Users of a laboratory heater screw a steel rod into a hot block and lift the block out. Design the handle at the rod's upper end.

- The rod is 5.5 mm across, and its end stands 88 mm above the block. A flat, 0.5 mm deep and 4 mm long, is centred 8 mm below that end.
- The handle must stay at least 65 mm above the block, which is at up to 150 °C.
- Gloved fingers turn it with up to 150 N mm, both ways, and lift 8.5 N by it.
- It must not turn or slip on the rod, but can be taken off with a common hand tool. Nothing may stick out that catches a glove.
- The rod brings up to 0.5 W of heat. A lift takes under a minute, in which the handle may warm by 5 K.
- It is wiped with soap or 70% ethanol.
- Quantity: 3,000 a year.

Fingers have to turn this handle and then lift by it, so it is a disc on a narrower hub, turned from aluminium in one piece. The disc is 25 mm across and 8 mm thick. Tightening takes 150 / 12.5 = 12 N at its rim. It overhangs the 12.5 mm hub by 6.25 mm a side for lifting. A 4 mm fillet under it and 1 mm chamfers on the rim take the sharp corners off the grip.

The 5.6 mm bore slides over the rod and is 11 mm deep, twice the rod's diameter, which limits wobble. The hub then begins 77 mm above the block. 

An M3 set screw goes through the hub 3 mm from its mouth and meets the rod's flat. The wall there is 3.45 mm, about seven threads, and a 4 mm screw ends flush with the hub.

The knob weighs about 12.6 g, or 11 J/K, so 0.5 W for a minute warms it by under 3 K.

The model, in FreeCAD:

```python
"""Lifter knob. z = 0 is the hub's mouth, 77 mm above the block, and z points up."""

from math import cos, radians, sin, tan
import FreeCAD as App
import Part
from FreeCAD import Vector

DRILL_POINT = 140
KNOB_D, KNOB_H, KNOB_EDGE, HUB_D, HUB_H, HUB_FILLET = 25, 8, 1, 12.5, 8, 4
KNOB_BORE_D, KNOB_BORE = 5.6, 11
SET_SCREW_Z = 3


def drilling(d, depth, thread=None, mouth=0):
    """What a drill takes out below z = 0; thread is the diameter and depth of a tap."""
    r = (thread[0] if thread else d) / 2
    tapped = [(r, -thread[1]), (d / 2, -thread[1])] if thread else []
    lead = [(r + mouth, 0), (r, -mouth)] if mouth else [(r, 0)]
    points = [(0, 0), *lead, *tapped, (d / 2, -depth), (0, -depth - drill_tip(d)), (0, 0)]
    profile = Part.makePolygon([Vector(x, 0, z) for x, z in points])
    return Part.Face(profile).revolve(Vector(0, 0, 0), Vector(0, 0, 1), 360)


def drill_tip(d):
    return d / 2 / tan(radians(DRILL_POINT / 2))


top = HUB_H + KNOB_H

# half section, from the outer end of the hub fillet round to its lower end
fillet_x, fillet_z = HUB_D / 2 + HUB_FILLET, HUB_H - HUB_FILLET
outline = Part.makePolygon([
    Vector(fillet_x, 0, HUB_H),
    Vector(KNOB_D / 2 - KNOB_EDGE, 0, HUB_H),
    Vector(KNOB_D / 2, 0, HUB_H + KNOB_EDGE),
    Vector(KNOB_D / 2, 0, top - KNOB_EDGE),
    Vector(KNOB_D / 2 - KNOB_EDGE, 0, top),
    Vector(0, 0, top),
    Vector(0, 0, 0),
    Vector(HUB_D / 2, 0, 0),
    Vector(HUB_D / 2, 0, fillet_z),
])
hub_fillet = Part.Arc(
    Vector(HUB_D / 2, 0, fillet_z),
    Vector(fillet_x - HUB_FILLET * cos(radians(45)), 0, fillet_z + HUB_FILLET * sin(radians(45))),
    Vector(fillet_x, 0, HUB_H),
).toShape()
half = Part.Face(Part.Wire(outline.Edges + [hub_fillet]))
knob = half.revolve(Vector(0, 0, 0), Vector(0, 0, 1), 360)

bore = drilling(KNOB_BORE_D, KNOB_BORE)
bore.rotate(Vector(0, 0, 0), Vector(1, 0, 0), 180)
knob = knob.cut(bore)
knob = knob.cut(Part.makeCylinder(1.5, KNOB_D, Vector(0, 0, SET_SCREW_Z), Vector(1, 0, 0)))

result = knob
Part.show(result)
```
